This piece catches, releases and stops the striker of a lancing pen. Its front face sits on a metal shoulder, the datum, around a knurled 7.3 mm spigot 5.9 mm long; the barrel round it is bored 9.2 mm. The lancet holder's stem, with a 6 mm clip on it, reaches back to 16 mm. The striker is 2.5 mm across with a square ledge up to 4 mm. Its ledge rests at 36 mm, must be caught at 33.5 mm under 10 N, and after release be stopped at 31 mm.

A PA6 sleeve, 6 mm across with a 45° nose cone from 5 mm, comes forward from 41.5 mm. It has to free the striker before it reaches 34 mm and be stopped there, against up to 80 N. A return spring, 7.3 mm across in 0.5 mm wire, pushes on the rear end at 42.8 mm. Life is 3,000 shots, and 100,000 pieces are made a year.

Catch, buffers and stop all have to lie true to each other, so one moulding carries them. Acetal springs well and slides well on PA6. The piece is 8.9 mm across and 42.8 mm long, with a 7.25 mm skirt pressed on the spigot.

Two arms, 2.2 mm wide and thinning from 1.45 to 1.2 mm, run 12 mm back from a web to their hooks. The hooks are square and bite 0.4 mm, with edges curved like the ledge: 10 N / 1.76 mm² = 6 MPa. Ramped tails go on for 3 mm. The sleeve lifts them 0.9 mm, which strains the roots by an estimated 1%. The hooks rise about 0.8 mm, twice their bite.

Two buffers beside the striker end at 31 mm. A cone seat at 34 mm stops the sleeve. The arms' opening leaves about 3.8 mm² of it, so 80 N makes 21 MPa. Windows through the web let the mould's core reach under the hooks.

The model, in CadQuery:

```python
"""Latch."""

import math
import cadquery as cq

BARREL_L = 79
EDGE = 0.2
TIP_L = 31
RING_L = 3
BAND_L = 1.5
CLIP_T = 0.5
SEAT_L = 7
SPIGOT_D = 7.3
SKIRT_TIGHT = 0.05
COLLAR_SHANK_L = 6.5
PLAY = 0.2
DRAFT = 0.01
LANCET_L = 20.7
NEEDLE_L = 3.2
DRIVER_TRAVEL = 5
HOLDER_TRAVEL = 8
DEEPEST = 2.5
SOCKET_FLOOR = 1
GUIDE_L = 12
ANVIL_L = 1.5
STRIKE_GAP = 2.5
DRIVER_D = 4
STRIKER_D = 2.5
STRIKER_PROUD = 1
LATCH_D, WEB_T, CHANNEL, BUFFER_H, LATCH_REAR_BORE, LATCH_RIM_L = 8.9, 2, 4.2, 3.4, 6.2, 2
ARM_L, ARM_W, ARM_ROOT_T, ARM_T, TAIL_L, TAIL_T, RAMP_L, RAMP_H = 12, 2.2, 1.6, 1.2, 3, 1.2, 1.6, 0.8
HOOK_H, HOOK_BITE, HOOK_L, HOOK_LAND, HOOK_GAP, STOP_GAP, WINDOW_W = 0.9, 0.4, 2.2, 0.5, 2.5, 0.5, 2.3
SLEEVE_D = 6
SLEEVE_NOSE_D = 5
SLEEVE_CONE_L = 0.5
FLANGE_T = 1.2
CUP_L = 4
HOLDER_CLIP_T = 0.6
RETURN_SPRING_FITTED = 18  # 2 N at rest
REBOUND_SPRING_FITTED = 14  # 0.7 N at rest, 1.3 N in the skin
BARREL_X = TIP_L + RING_L + BAND_L
EYE_X = BARREL_X + BARREL_L + CLIP_T
COLLAR_X = EYE_X - COLLAR_SHANK_L
PLUNGER_X = COLLAR_X - CUP_L
LANCET_X = HOLDER_TRAVEL - DEEPEST + NEEDLE_L
GUIDE_X = LANCET_X + LANCET_L + SOCKET_FLOOR
HOLDER_CLIP_X = GUIDE_X + GUIDE_L + REBOUND_SPRING_FITTED
CONNECTOR_END = HOLDER_CLIP_X - HOLDER_TRAVEL
HOLDER_END = HOLDER_CLIP_X + HOLDER_CLIP_T + ANVIL_L
DRIVER_X = HOLDER_END + STRIKE_GAP
LATCH_X = BARREL_X + SEAT_L
WEB_X = DRIVER_X + STRIKER_PROUD
HOOK_X = WEB_X + WEB_T + ARM_L
STOP_X = HOOK_X + STOP_GAP
FLANGE_X = PLUNGER_X - FLANGE_T
LATCH_END = FLANGE_X - RETURN_SPRING_FITTED
SKIRT_SEAT_L, WEB_AT, HOOK_AT, STOP_AT, LATCH_L = (x - LATCH_X for x in (CONNECTOR_END, WEB_X, HOOK_X, STOP_X, LATCH_END))
ROOT_AT, BUFFER_AT = WEB_AT + WEB_T, HOOK_AT + HOOK_GAP - DRIVER_TRAVEL
SKIRT_BORE = SPIGOT_D - SKIRT_TIGHT
CONE_RUN = SLEEVE_CONE_L / (SLEEVE_D - SLEEVE_NOSE_D)
LATCH_FRONT_INSIDE = [(0, SKIRT_BORE), (SKIRT_SEAT_L, SKIRT_BORE), (WEB_AT, SKIRT_BORE - 2 * DRAFT * (WEB_AT - SKIRT_SEAT_L)),
                      (WEB_AT, STRIKER_D + PLAY + 2 * DRAFT * (BUFFER_AT - WEB_AT)), (BUFFER_AT, STRIKER_D + PLAY)]
LATCH_REAR_INSIDE = [(STOP_AT - 2 * EDGE, CHANNEL - 2 * EDGE), (STOP_AT, CHANNEL + 2 * EDGE),  # leads the driver's ledge into the channel
                     (STOP_AT, SLEEVE_NOSE_D), (STOP_AT + CONE_RUN * (LATCH_REAR_BORE - SLEEVE_NOSE_D), LATCH_REAR_BORE),  # the release sleeve's stop
                     (LATCH_L, LATCH_REAR_BORE + 2 * DRAFT * (LATCH_L - STOP_AT))]


def half_section(*rows):
    """The area between the axis and an outline, to be revolved."""
    points = [(rows[0][0], 0), *[(x, d / 2) for x, d in rows], (rows[-1][0], 0)]
    return cq.Workplane("XY").polyline(points).close()


def hook_window(end):
    """The way through the latch's web and under its arms, by which the mould reaches the hooks' ramps."""
    near, far = (2 * DRAFT * (HOOK_AT - HOOK_L - x) for x in (WEB_AT, end))
    return (
        cq.Workplane("YZ", origin=(WEB_AT, 0, 0))
        .rect(WINDOW_W + near, CHANNEL + near)
        .workplane(offset=end - WEB_AT)
        .rect(WINDOW_W + far, CHANNEL + far)
        .loft(combine=False)
    )


tail, under = HOOK_AT + TAIL_L, CHANNEL / 2

# the opening in which the arms swing
opening_l = LATCH_L - LATCH_RIM_L - ROOT_AT
flare = 2 * LATCH_D * math.tan(math.radians(1))
opening = (
    cq.Workplane("XY", origin=(ROOT_AT + opening_l / 2, 0, 0))
    .rect(opening_l, CHANNEL)
    .workplane(offset=LATCH_D)
    .rect(opening_l + flare, CHANNEL + flare)
    .loft(combine=False)
)

# buffers that stop the driver
buffers = cq.Workplane("XY", origin=(WEB_AT, 0, 0)).box(
    BUFFER_AT - WEB_AT, CHANNEL + 1, BUFFER_H, centered=(False, True, True)
)

# arms, each with a hook and a tail that the release sleeve lifts
arm = (
    cq.Workplane("XZ")
    .polyline([
        (WEB_AT, under), (HOOK_AT - HOOK_L, under), (HOOK_AT - HOOK_LAND, under - HOOK_H), (HOOK_AT, under - HOOK_H),
        (HOOK_AT, under), (tail - RAMP_L, under), (tail, under + RAMP_H), (tail, under + TAIL_T),
        (HOOK_AT, under + ARM_T), (WEB_AT, under + ARM_ROOT_T),
    ])
    .close()
    .extrude(ARM_W / 2, both=True)
)

# the hooks' edges follow the ledge's curve, and bear over their whole width
ledge = (
    cq.Workplane("YZ", origin=(HOOK_AT, 0, HOOK_BITE))
    .circle(DRIVER_D / 2)
    .extrude(-HOOK_L)
    .intersect(cq.Workplane("YZ", origin=(HOOK_AT, 0, -HOOK_BITE)).circle(DRIVER_D / 2).extrude(-HOOK_L))
)

latch = (
    cq.Workplane("YZ")
    .circle(LATCH_D / 2)
    .extrude(LATCH_L)
    .cut(opening)
    .cut(opening.mirror("XY"))
    .union(buffers)
    .cut(half_section(*LATCH_FRONT_INSIDE).revolve(360, (0, 0, 0), (1, 0, 0)))
    .cut(half_section(*LATCH_REAR_INSIDE).revolve(360, (0, 0, 0), (1, 0, 0)))
    .union(arm)
    .union(arm.mirror("XY"))
    .cut(ledge)
    .cut(hook_window(HOOK_AT - HOOK_L))
)

result = latch
```
